Two 3.5 inch drive bays in our computer open to the front. Each ships with a hard disk, set back from the opening, and needs a closure, so we use 6,000 a year. It sits behind a door and carries no load beyond a finger's push.

Measure depth from the front face of the case's front wall, which is 1 mm thick. The opening in it is 104.6 mm wide and 27.5 mm high. Behind it are the drive cage's side walls, 101.9 mm apart inside and centred on the opening. Each has a clearance hole for an M3 x 6 screw 11 mm behind the datum, at mid height; the walls are 1 mm thick. The cage hangs on rubber and moves about 1 mm against the front wall, which the closure must not touch. The disk begins 38 mm behind the datum. The door leaves 8 mm free in front.

It fastens to the cage and not to the front wall, because the two move against each other. So the cover is a U that slides between the cage's walls: 101.6 mm wide, with 0.3 mm of play, and two sides 20 mm deep. Its face is 25 mm high and leaves 1.25 mm above and below and 1.5 mm at each side of the opening. It stands 2 mm ahead of the wall, and its sides end 20 mm short of the disk.

The screws come from outside the cage, so the threads must be in the cover. Each side has an extruded M3 collar, 2.1 mm deep, which gives four turns where the plain sheet would give two.

The material is 1 mm DX51D zinc-coated steel. At 6,000 a year of one simple outline, a small progressive die makes it in one pass, collars included, and the coating needs no further finish.

CAD program (CadQuery, mm):

```python
"""Bay cover. The origin is on the front of its face, at the right edge and mid height, 2 mm ahead of the brief's datum; Y runs to the rear.
BAY_COVER_Y and BAY_SCREW_Y count from the case's front, 13 mm ahead of that datum."""

import cadquery as cq

T = 1
R = 1
COLLAR_H = 1.1
DISK_W = 101.6
BAY_COVER_Y, BAY_COVER_H, BAY_SCREW_Y = 11, 25, 24
DEPTH = 20
THREAD = 3

# Sheet bent at right angles
inside = (
    cq.Workplane("XY", origin=(-DISK_W + T, T, 0))
    .box(DISK_W - 2 * T, DEPTH, BAY_COVER_H, centered=(False, False, True))
    .edges("|Z and <Y")
    .fillet(R)
)
cover = (
    cq.Workplane("XY", origin=(-DISK_W, 0, 0))
    .box(DISK_W, DEPTH, BAY_COVER_H, centered=(False, False, True))
    .edges("|Z and <Y")
    .fillet(R + T)
    .cut(inside)
)

# Extruded and tapped holes in the sheet
for x, way in ((-DISK_W, 1), (0, -1)):
    screw = cq.Workplane("YZ", origin=(x, BAY_SCREW_Y - BAY_COVER_Y, 0))
    collar = screw.circle((THREAD + T) / 2).extrude(way * (T + COLLAR_H))
    hole = screw.circle(THREAD / 2).extrude(way * (T + COLLAR_H))
    cover = cover.union(collar).cut(hole)

result = cover
```
